A small coreless motor drives a servo's gear train through this pinion. Datum: the pinion's lower end, z along the shaft away from the motor (mm).

- Shaft: Ø1, knurled to 1.06 from z 0 to 1, where it ends. The pinion must hold by its fit alone.
- Wheel: 23 teeth, module 0.3, 20° pressure angle, profile shift -0.6, steel. Centres 4.5 apart; its face lies at z 0.4 to 1.0.
- Room: a Ø3.5 hole, open towards the wheel, from z -0.1 to 1.1.
- Torque up to 3.9 mN m when stalled, speed up to 36,000 rpm unloaded; reversing constantly, in grease.
- Some play between the teeth is allowed, since later stages divide it.
- 5,000 a year.

Centres of 4.5 at module 0.3 make 30 teeth in all, so the pinion has 7. So few would be undercut; avoiding that takes a shift of 1 - 7/17 = 0.59, and I use 0.6, which also mirrors the wheel.

The shift lifts the root circle to 1.71 and leaves 0.35 of metal round the 1 mm bore. It also makes the tips pointed, so 0.06 is turned off them, to an outside of 2.94. Each tooth is thinned by 0.015 for free running.

The pinion is turned from 42CrMo4, hobbed, then hardened through and tempered: thin tips with a hard case would chip. The bore is held between 1.00 and 1.04, so the 1.06 knurl is always at least 0.02 tight. At 1 mm long, the pinion uses the whole knurl and covers the wheel's face. A small cone at the lower end leads it onto the shaft.

The part in CadQuery (millimetres):

```python
"""Motor pinion."""

from math import acos, asin, cos, pi, radians, sin, tan
import cadquery as cq

FINE_LEAD_IN = 0.15
MODULE, PRESSURE_ANGLE, ROOT_R = 0.3, 20, 0.1
FREE_MESH = 0.015
TOPPING = 0.06


class Gear:
    def __init__(self, teeth, shift, thinning, topping=0):
        self.teeth = teeth
        self.shift = shift
        self.thinning = thinning
        self.topping = topping


MOTOR_PINION = Gear(7, 0.6, FREE_MESH, TOPPING)


def tip_d(gear):
    return MODULE * (gear.teeth + 2 + 2 * gear.shift) - 2 * gear.topping


MOTOR_SHAFT_D = 1
MOTOR_PINION_L = 1


def teeth(gear):
    """Outline of a spur gear, with a tooth on +x: involute flanks, radial below the base circle, and rounded roots."""
    angle = radians(PRESSURE_ANGLE)
    pitch_r, tip_r = MODULE * gear.teeth / 2, tip_d(gear) / 2
    base_r, root_r = pitch_r * cos(angle), pitch_r - (1.25 - gear.shift) * MODULE
    thickness = MODULE * (pi / 2 + 2 * gear.shift * tan(angle)) - gear.thinning
    step, swing = 2 * pi / gear.teeth, asin(ROOT_R / (root_r + ROOT_R))
    foot_r = (root_r + ROOT_R) * cos(swing)
    radii = [base_r + (tip_r - base_r) * share for share in (0, 0.08, 0.2, 0.45, 0.7, 1)]

    def polar(r, a):
        return (r * cos(a), r * sin(a))

    def flank(r, side, k, turn=0):
        roll = acos(min(base_r / r, 1))
        half = thickness / (2 * pitch_r) + tan(angle) - angle - tan(roll) + roll
        return polar(r, k * step + side * (half + turn))

    def root(side, k):
        return flank(root_r, side, k, swing)

    outline = cq.Workplane("XY").moveTo(*flank(foot_r, -1, 0))
    for k in range(gear.teeth):
        outline = (
            outline.lineTo(*flank(base_r, -1, k))
            .spline([flank(r, -1, k) for r in radii[1:]], includeCurrent=True)
            .threePointArc(polar(tip_r, k * step), flank(tip_r, 1, k))
            .spline([flank(r, 1, k) for r in radii[-2::-1]], includeCurrent=True)
            .lineTo(*flank(foot_r, 1, k))
            .tangentArcPoint(root(1, k), relative=False)
            .threePointArc(polar(root_r, (k + 0.5) * step), root(-1, k + 1))
            .tangentArcPoint(flank(foot_r, -1, k + 1), relative=False)
        )
    return outline.close()


gear = MOTOR_PINION
length = MOTOR_PINION_L
bore = MOTOR_SHAFT_D

result = (
    teeth(gear)
    .extrude(length)
    .faces("<Z")
    .workplane(origin=(0, 0, 0))
    .cskHole(bore, bore + 2 * FINE_LEAD_IN, 90)
)
```
